The rear end of our alternator needs a part that carries the rotor's only bearing and lets the cooling air in. Distances run rearward from the frame's rear face.

- **Frame:** 714 mm across, with a 632 mm register 6 mm deep, and eight M10 threads on 678 mm.
- **Bearing:** 160 mm outside, from −4 to +33 mm. Its outer ring must slide with the crankshaft's end float, but not creep round.
- **Exciter field:** a stationary ring, 344 mm outside, starting at +71 mm. Four M8 bolts hold it on a 316 mm circle. It runs 1 mm clear of its armature.
- **Armature coils:** turn from +47 mm on, within 210 mm diameter.
- **Cover:** seats at +16 mm, with six M6 screws on 624 mm.

The bearing takes half of a rotor of roughly 500 kg: 2.5 kN. Keep the main air gap, 2.5 mm, even. Quantity: 400 a year.

Hub, spokes, rim and exciter supports make one stiff shape, so I cast it in iron, in sand, with the pillars upward. After stress relief, spigot and bearing seat are turned in one set-up; the exciter register opens to the other side and is then turned true to them. That keeps both air gaps even.

Four spokes, about 76 mm wide and 15 mm thick, join hub and rim. A rib up to 22 mm high stiffens each. Between them about 0.14 m² stays open for air.

The bearing seat is 160.04 mm, a sliding fit, with 2 mm free behind the bearing. A groove holds an O-ring of 3 mm cord, which grips the outer ring against creep. The hub ends at +42 mm, 5 mm short of the turning coils.

On each spoke a tapered pillar reaches back to the exciter field. Its 5 mm lip is turned to 344.1 mm and centres the field, and an M8 thread 27 mm deep takes the bolt.

The model, in build123d:

```python
"""Rear shield. Cast; four ribbed spokes carry the bearing, and a pillar on each centres the exciter field.

x runs rearward along the shaft, and z is up; the frame's rear face lies at x = 1004 (SHIELD_X).
"""

import math
from build123d import *

X, Y, Z = Vector(1, 0, 0), Vector(0, 1, 0), Vector(0, 0, 1)
CUT, KEEP = Mode.SUBTRACT, Mode.INTERSECT


def ring(radius, angles):
    """Places (y, z) on a circle about a shaft; 0 degrees is +y, 90 the top (+z)."""
    return [(radius * math.cos(math.radians(a)), radius * math.sin(math.radians(a))) for a in angles]


def evenly(count, start=0):
    return [start + 360 * k / count for k in range(count)]


FLANGE_R, ADAPTER_L, RING_T, RING_BORE = 357, 150, 20, 292
REGISTER_R, REGISTER_L, SPIGOT_PLAY, DRAFT = 316, 6, 0.05, math.tan(math.radians(2))
BARREL_X = (ADAPTER_L + RING_T, 984)
SHIELD_X = BARREL_X[1] + RING_T
SHIELD_BOLTS, COVER_BOLTS = ring(339, evenly(8, 22.5)), ring(312, evenly(6))
BEARING_X = 1000
BEARING_D = 160
BEARING_W = 37
BEARING_PLAY, CREEP_RING_X, CREEP_CORD = 0.04, BEARING_X + BEARING_W / 2, 3
SHIELD_WEB, SHIELD_HUB, SHIELD_HUB_R, SHIELD_EYE_R = (SHIELD_X - 2, SHIELD_X + 13), (BEARING_X - 8, BEARING_X + 46), 100, 70
EXCITER_X = (1075, 1125)
EXCITER_YOKE = (145, 172)
EXCITER_BOLTS = ring(158, evenly(4, 45))
EXCITER_TAP = 27
PILLARS, PILLAR_R, PILLAR_LIP = ring(163, evenly(4, 45)), 18, 5  # they carry the exciter field
COVER_X = (SHIELD_X + 16, 1270)
COVER_TAP = 14
AXES = {"X": X, "Y": Y, "Z": Z}


def spot(axis, u, v, along):
    """A point from its place along an axis and the two other coordinates, in the order x, y, z."""
    return Vector(*{"X": (along, u, v), "Y": (u, along, v), "Z": (u, v, along)}[axis])


def bent_line(points, radii, closed=False):
    """Straights through the points, with an arc of the given radius in each corner."""
    points, corners, edges = [Vector(p) for p in points], [], []
    for k, (p, r) in enumerate(zip(points, radii)):
        if r and (closed or 0 < k < len(points) - 1):
            a, b = (points[k - 1] - p).normalized(), (points[(k + 1) % len(points)] - p).normalized()
            half = math.acos(a.dot(b)) / 2
            corners.append((p + a * (r / math.tan(half)), p + (a + b).normalized() * (r / math.sin(half) - r), p + b * (r / math.tan(half))))
        else:
            corners.append((p,))
    for corner, following in zip(corners, corners[1:] + [corners[0] if closed else None]):
        if len(corner) == 3:
            edges.append(Edge.make_three_point_arc(*corner))
        if following and (following[0] - corner[-1]).length > 1e-6:
            edges.append(Edge.make_line(corner[-1], following[0]))
    return Wire(edges)


def sketch(axis, outline, along):
    """A face square to the axis; each corner is (u, v) or (u, v, radius)."""
    return Face(bent_line([spot(axis, *c[:2], along) for c in outline], [c[2] if len(c) > 2 else 0 for c in outline], True))


def oblong(u0, u1, v0, v1, r=0):
    return [(u0, v0, r), (u1, v0, r), (u1, v1, r), (u0, v1, r)]


def rounds(axis, places, d, start, end, mode=Mode.ADD):
    """Round bosses of diameter d along an axis."""
    faces = [Face(Wire.make_circle(d / 2, Plane(spot(axis, *p, min(start, end)), z_dir=AXES[axis]))) for p in places]
    extrude(faces, abs(end - start), AXES[axis], mode=mode)


def holes(axis, places, d, start, end):
    rounds(axis, places, d, start, end, CUT)


CENTRE = [(0, 0)]


def turned(profile, at=(0, 0, 0), way=X, mode=Mode.ADD):
    """A body of revolution; each corner is (along, radius) or (along, radius, fillet)."""
    plane = Plane(at, z_dir=way)
    corners = [plane.from_local_coords((c[1], 0, c[0])) for c in profile]
    revolve(Face(bent_line(corners, [c[2] if len(c) > 2 else 0 for c in profile], True)), Axis(at, way), mode=mode)


def cast_fins(angles, x, high, root, r0, r1):
    """Radial ribs or blades that stand on a disc at x, with draft, root fillets and a rounded crest."""
    side = [(x - 1, root / 2 + 4), (x, root / 2 + 4), (x, root / 2, 3), (x + high, root / 2 - high * DRAFT, 2)]
    section = sketch("Z", side + [(u, -v, *r) for u, v, *r in side[::-1]], r0)
    add([Solid.extrude(section, Z * (r1 - r0)).rotate(Axis.X, a) for a in angles])


def shield_rim():
    """The turned rim, from the spigot's face round to the cover's seat."""
    spigot, face = REGISTER_R - SPIGOT_PLAY, SHIELD_X + 1 - REGISTER_L
    return [(face, RING_BORE - 4), (face, spigot - 1), (face + 1, spigot), (SHIELD_X, spigot), (SHIELD_X, FLANGE_R), (COVER_X[0], FLANGE_R), (COVER_X[0], RING_BORE - 4)]


def shield_bore():
    """The bearing's seat, H7: the outer ring follows the crankshaft's end float, and an O-ring keeps it from creeping round."""
    (x0, x1), seat, floor = SHIELD_HUB, (BEARING_D + BEARING_PLAY) / 2, BEARING_X + BEARING_W + 2
    return [(x1, SHIELD_EYE_R), (floor, SHIELD_EYE_R), (floor, seat), (x0 + 1, seat), (x0, seat + 1)]


CREEP_GROOVE = oblong(CREEP_RING_X - 2, CREEP_RING_X + 2, BEARING_D / 2 - 1, BEARING_D / 2 + 0.8 * CREEP_CORD)

(w0, w1), (h0, h1), hub, top = SHIELD_WEB, SHIELD_HUB, SHIELD_HUB_R, EXCITER_X[0] + PILLAR_LIP
foot = PILLAR_R + (top - w1) * DRAFT
with BuildPart() as shield:
    cast_fins(evenly(4, 45), w1, 22, 12, hub - 8, RING_BORE)
    turned([(w0, 0), (w0, 275), (w1, 275), (w1 + 23, 190), (w1 + 23, 0)], mode=KEEP)
    turned([*shield_rim(), (w1, RING_BORE - 8, 3), (w1, hub + 1.5, 6), (h1, hub, 3), *shield_bore(), (h0, hub), (w0, hub + 1, 5), (w0, RING_BORE - 8, 3)])
    inlet = sketch("X", [(-60, 114, 15), (60, 114, 15), (164, 218, 15), (60, 274, 150), (-60, 274, 150), (-164, 218, 15)], w0 - 1)
    add([Solid.extrude_taper(inlet, X * (w1 - w0 + 2), -2).rotate(Axis.X, a) for a in evenly(4)], mode=CUT)
    for y, z in PILLARS:
        turned([(w1 - 1, 0), (w1 - 1, foot + 5), (w1, foot + 5), (w1, foot, 4), (top, PILLAR_R), (top, 0)], (0, y, z))
    holes("X", CENTRE, 2 * (EXCITER_YOKE[1] + SPIGOT_PLAY), EXCITER_X[0], top)
    holes("X", EXCITER_BOLTS, 8, EXCITER_X[0] - EXCITER_TAP, EXCITER_X[0])
    turned(CREEP_GROOVE, mode=CUT)
    holes("X", SHIELD_BOLTS, 11, SHIELD_X, COVER_X[0])
    holes("X", COVER_BOLTS, 6, COVER_X[0] - COVER_TAP, COVER_X[0])

result = shield.part
```
